A robot's shoulder has two drives whose axes cross at a right angle, and this part hangs the second on the output of the first, on either side of the body. From the crossing point, the first drive's output face is 54 mm toward the chest, with a 20 mm spigot and eight M4 threads on a 40 mm circle, whose screws clamp 7 mm and have 4 mm high heads; the second drive's 74 mm body lies along the fore-and-aft axis and seats 43 mm ahead of the crossing point, with a 52 mm lip and eight M3 threads on a 62 mm circle, and its turning link starts at 52 mm. An upper and a lower cover each need two M2.5 fixing points; either drive peaks at 90 N m, and 200 parts are needed a year.

Two plates at a right angle, milled from one block of 7075, join the drives with no bolted corner. The foot is 7 mm thick, as the first drive's screws ask. The ring is 8 mm thick and ends 1 mm short of the turning link, with the M3 heads sunk in its face.

Both plates keep a neck 54 mm wide to the corner. The second drive's 90 N m twists the foot's neck: 90,000 / (0.31 x 54 x 7²) gives about 110 MPa in shear, which is why I choose 7075. Under the foot the M4 heads stay 6 mm clear of the second drive's body.

The part is the same above and below its middle plane, so turning it over serves the other shoulder. The cover screws go into the rims, top and bottom, 8 mm deep and midway between the drives' own screws.

CAD program (CadQuery, mm):

```python
"""Shoulder bracket."""

import math
import cadquery as cq

SHOULDER_FACE = 54
SHOULDER_ROLL_FACE = 52
HEAD_HEIGHT = 3     # ISO 4762, M3
CLEAR = {3: 3.4, 4: 4.5}
SINK = {3: 6.2}
SINK_EXTRA = 0.4

# joint module, size 20
OD = 74
FLANGE_D = 49
FLANGE_T = 9
PILOT_D = 20        # the output's spigot
FIXING_PCD = 62     # link, bearing and circular spline to the housing
OUTPUT_PCD = 40     # next link, flange and bearing to the torque sensor
BOLT_COUNT, BOLT_START = 8, 22.5
GRIP = 7            # of the next link, under the output screws' heads

RING_GAP = 1
COVER_SCREW = (2.5, 8)
COVER_TAP = 8
CUTTER_R = 7
RING_RIM = 2.5

ring_bore = FLANGE_D + 3
ring_t = FLANGE_T - RING_GAP
ring_r = OD / 2 + RING_RIM


def keyhole(plane, r, half, reach, blend=CUTTER_R):
    """A round end of radius r with a neck that runs to x = reach."""
    s = math.copysign(1, reach)
    x = math.sqrt((r + blend) ** 2 - (half + blend) ** 2)
    tx, ty = s * x * r / (r + blend), (half + blend) * r / (r + blend)
    return (
        plane.moveTo(tx, -ty)
        .threePointArc((-s * r, 0), (tx, ty))
        .tangentArcPoint((s * x, half), relative=False)
        .lineTo(reach, half)
        .lineTo(reach, -half)
        .lineTo(s * x, -half)
        .tangentArcPoint((tx, -ty), relative=False)
        .close()
    )


SHOULDER_FOOT_R, SHOULDER_HALF = 32, 27

x = SHOULDER_ROLL_FACE - RING_GAP

# The plate that holds a module: its bore and the sunk screw holes
ring = (
    keyhole(cq.Workplane("YZ", origin=(-x, 0, 0)), ring_r, SHOULDER_HALF, SHOULDER_FACE)
    .extrude(ring_t)
    .faces("<X").workplane(origin=(0, 0, 0))
    .hole(ring_bore)
    .polarArray(FIXING_PCD / 2, BOLT_START, 360, BOLT_COUNT)
    .cboreHole(CLEAR[3], SINK[3], HEAD_HEIGHT + SINK_EXTRA)
)

# The plate that a module drives: its pilot bore and the screw holes
foot = (
    keyhole(cq.Workplane("XZ", origin=(0, SHOULDER_FACE, 0)), SHOULDER_FOOT_R, SHOULDER_HALF, -x)
    .extrude(GRIP)
    .faces(">Y").workplane(origin=(0, 0, 0))
    .hole(PILOT_D)
    .polarArray(OUTPUT_PCD / 2, BOLT_START, 360, BOLT_COUNT)
    .hole(CLEAR[4])
)

# Shell screws in the edges of the ring and the foot
mounts = (
    cq.Workplane("XY", origin=(-x + ring_t / 2, 0, ring_r - COVER_TAP))
    .circle(COVER_SCREW[0] / 2)
    .extrude(COVER_TAP)
    .union(
        cq.Workplane("XY", origin=(0, SHOULDER_FACE - GRIP / 2, SHOULDER_FOOT_R - COVER_TAP))
        .circle(COVER_SCREW[0] / 2)
        .extrude(COVER_TAP)
    )
)

bracket = ring.union(foot).cut(mounts).cut(mounts.mirror("XY"))

result = bracket
```
